Users set the speed of a welding machine by swapping a pair of gears on two shaft ends. This is the driven gear of the standard pair, used in two places.

- It slows the shaft about 1.7 times. Its partner has 31 teeth of module 1 and turns 42 away.
- From the inner end face, z = 0, the partner's teeth lie between z = 6 and 14.
- Shaft: 9.98, with a 3 mm key standing 1.2 proud. A nut with a 14.8 washer clamps the gear at z = 14.
- In one place, z = 0 rests on a bearing's inner ring, 15.1 across, sunk 3 deep in a 20 mm opening.
- Torque is 3 N m, both ways; grit may get in during a change.
- It must slide on and off by hand. 400 a year.

Centres of 42 at module 1 call for 84 teeth in all, so this gear gets 53. The tooth force is only 3 / 0.0265 = 113 N on a face 8 wide. Wear and handling matter more than strength, so I hob it in C45 and harden it to about 50 HRC.

The hub follows the tighter of the two places. Its first 1.5 mm is 15 across, so it presses on the bearing's inner ring and touches nothing that stands still. Then it grows to 18, which passes the 20 mm opening. The teeth begin at z = 6, 3 mm clear of the plate.

The bore is ground to 10 after hardening, which leaves 0.02 on the shaft for sliding by hand. The broached keyway is 1.4 deep. The key sees 600 N over 7 x 1.2 mm, about 71 MPa.

The part in build123d (millimetres):

```python
"""Large change gear."""

import functools
import math
from build123d import *

BACKLASH = 0.1
CHANGE_M = 1
CHANGE_LARGE = 53
CHANGE_L = 14
CHANGE_W = 8
CHANGE_BORE = 10
KEY = {3: (1.8, 1.4), 4: (2.5, 1.8), 6: (3.5, 2.8)}  # DIN 6885 A: depth in the shaft, depth in the hub


def polar(r, angles):
    return [(r * math.cos(math.radians(a)), r * math.sin(math.radians(a))) for a in angles]


def outline(points, plane=Plane.XY):
    """A closed outline through (a, b), or (a, b, radius) at a rounded corner."""
    with BuildSketch(plane) as sketch:
        with BuildLine():
            Polyline(*[p[:2] for p in points], close=True)
        make_face()
        for a, b, r in (p for p in points if len(p) > 2):
            fillet(sketch.vertices().sort_by_distance((a, b, 0))[0], r)
    return sketch.sketch


def panel(a0, a1, b0, b1, r=0, plane=Plane.XY):
    with BuildSketch(plane) as sketch:
        with Locations(((a0 + a1) / 2, (b0 + b1) / 2)):
            RectangleRounded(a1 - a0, b1 - b0, r) if r else Rectangle(a1 - a0, b1 - b0)
    return sketch.sketch


def plane_z(z):
    return Plane.XY.offset(z)


def stepped(z, steps, bore=(), chamfer=0.5):
    """Half section (r, z) of a turned piece from z on. steps and bore: (diameter, where it ends), or for a cone (first diameter, last diameter, where it ends)."""
    def chain(rows, side):
        points, start = [], z
        for *d, end in rows:
            points += [p for p in ((d[0] / 2, start), (d[-1] / 2, end)) if p not in points[-1:]]
            start = end
        (r0, z0), (r1, z1) = points[0], points[-1]
        first = [(r0 - side * chamfer, z0), (r0, z0 + chamfer)] if r0 and chamfer else points[:1]
        last = [(r1, z1 - chamfer), (r1 - side * chamfer, z1)] if r1 and chamfer else points[-1:]
        return first + points[1:-1] + last
    return chain(steps, 1) + chain(bore or [(0, steps[-1][1])], -1)[::-1]


def half_section(points):
    return outline(points, Plane.XZ)


def broach_keyway(w, bore, z0, z1):
    extrude(panel(0, bore / 2 + KEY[w][1], -w / 2, w / 2, plane=plane_z(z0)), z1 - z0, mode=Mode.SUBTRACT)


@functools.cache
def toothed(m, z, width):
    """Involute teeth about z = 0, one of them on +x there."""
    alpha, r = math.radians(20), m * z / 2
    base, root, tip = r * math.cos(alpha), r - 1.25 * m, r + m

    def half(radius):
        a = math.acos(min(base / radius, 1))
        return math.degrees(math.pi / 2 / z - BACKLASH / 2 / r + math.tan(alpha) - alpha - math.tan(a) + a)

    def spot(radius, angle):
        return (*polar(radius, [angle])[0], -width / 2)

    low, edges = max(base, root), []
    for k in range(z):
        a = 360 * k / z
        for side in (-1, 1):
            edges.append(Edge.make_three_point_arc(*[spot(q, a + side * half(q)) for q in (low, (low + tip) / 2, tip)]))
            if low > root:
                edges.append(Edge.make_line(spot(root, a + side * half(low)), spot(low, a + side * half(low))))
        edges.append(Edge.make_three_point_arc(*[spot(tip, a + side * half(tip)) for side in (-1, 0, 1)]))
        edges.append(Edge.make_three_point_arc(spot(root, a + half(low)), spot(root, a + 180 / z), spot(root, a + 360 / z - half(low))))
    return Solid.extrude(Face(Wire(edges)), (0, 0, width))


def change_profile(z, bore=CHANGE_BORE):
    return stepped(0, [(15, 1.5), (18, CHANGE_L - CHANGE_W), (CHANGE_M * (z + 2), CHANGE_L)], [(bore, CHANGE_L)], 0.3)


z = CHANGE_LARGE

with BuildPart() as gear:
    revolve(half_section(stepped(0, [(15, 1.5), (18, CHANGE_L - CHANGE_W / 2)], chamfer=0.3)), Axis.Z)
    add(Pos(0, 0, CHANGE_L - CHANGE_W / 2) * toothed(CHANGE_M, z, CHANGE_W))
    revolve(half_section([(0, 0), (0, CHANGE_L), *change_profile(z)[-4:]]), Axis.Z, mode=Mode.SUBTRACT)
    broach_keyway(3, CHANGE_BORE, 0, CHANGE_L)

result = gear.part
```
